Inside a robot wrist, short shafts carry motion from a mitre gear in the middle to a spur gear in the side wall. One design must serve all three places.

From the mitre gears' common apex, outward:
- Mitre gear, 14 mm hexagon bore, pressed on, ending at 32 mm (in one of the three places at 31.5 mm, with a 0.5 mm shim behind it); the shaft may start no nearer than 16 mm.
- Two taper roller bearings 32904, 20 mm bore, from 34 to 46 and from 50.5 to 62.5 mm. A shim from 62.5 to 63 mm sets their preload.
- Spur gear, 17 mm hexagon bore from 63 to 71 mm, pressed on and held by a washer and an M5 screw, which also clamps the bearings.

The hardest-worked place sees 52 N m, reversing. Grease-filled. 60 a year.

Both gears are pressed onto hexagons, since torque reverses and keyways would weaken a shaft this thin. The inner hexagon is 14.02 mm and sees about 100 MPa at 52 N m. The outer one is 17.02 mm. Its corners are turned down to 19.4 mm, so the 20 mm bearings pass over it.

Between them, a 25 mm collar from 32 to 34 mm does two jobs: the mitre gear bears on one side, in one of the three places through a shim, and the first bearing on the other. The journal runs on at 20.01 mm under both bearings, with a slight cone at its end as a lead-in.

The shaft ends at 70.8 mm, 0.2 mm short of the spur gear's face. The washer therefore presses on the gear and not on the shaft, and the M5 thread, 13 mm deep, pulls everything tight.

It is turned from 42CrMo4 and the flats are milled from each end.

CAD program (OpenSCAD, mm):

```openscad
// Cross shaft.

$fn = 96;
eps = 0.01;

BORE = 20;  // taper roller bearing 32904
GRIP = 0.01;  // the interference of a bearing's ring: about that of m5 on a journal
PITCH = 0.8;  // M5
CLAMP_GAP = 0.2;
LEAD_IN = 0.5;  // chamfer of seats and shaft ends
PRESS = 0.02;
WRIST_HEX = 14;
MITRE_FRONT = 16;
MITRE_BACK = 32;
CROSS_COLLAR = 34;
CROSS_SHOULDER = 63;
CROSS_END = 71;
CROSS_HEX = 17;

journal = BORE + GRIP;
end = CROSS_END - CLAMP_GAP;

module hexagon(flats) {
    circle(r = flats / sqrt(3), $fn = 6);
}

module half_section() {
    polygon([
        [0, MITRE_FRONT],
        [16 / 2 - LEAD_IN, MITRE_FRONT],
        [16 / 2, MITRE_FRONT + LEAD_IN],
        [16 / 2, MITRE_BACK],
        [25 / 2 - LEAD_IN, MITRE_BACK],
        [25 / 2, MITRE_BACK + LEAD_IN],
        [25 / 2, CROSS_COLLAR - LEAD_IN],
        [25 / 2 - LEAD_IN, CROSS_COLLAR],
        [journal / 2, CROSS_COLLAR],
        [journal / 2, CROSS_SHOULDER - 1],
        [19.4 / 2, CROSS_SHOULDER],
        [19.4 / 2, end - LEAD_IN],
        [19.4 / 2 - LEAD_IN, end],
        [0, end]
    ]);
}

module mill_hexagon(flats, z0, z1) {
    translate([0, 0, z0])
        linear_extrude(z1 - z0)
            difference() {
                circle(r = flats);
                hexagon(flats);
            }
}

module drill(diameter, depth) {
    translate([0, 0, -depth])
        cylinder(d = diameter, h = depth + eps);
}

// Metric threads, drilled three pitches deeper.
module tap(size, depth) {
    drill(size - PITCH, depth + 3 * PITCH);
    drill(size, depth);
}

module cross_shaft() {
    difference() {
        rotate_extrude() half_section();
        mill_hexagon(WRIST_HEX + PRESS, MITRE_FRONT - eps, MITRE_BACK);
        mill_hexagon(CROSS_HEX + PRESS, CROSS_SHOULDER, end + eps);
        translate([0, 0, end]) tap(5, 13);
    }
}

cross_shaft();
```
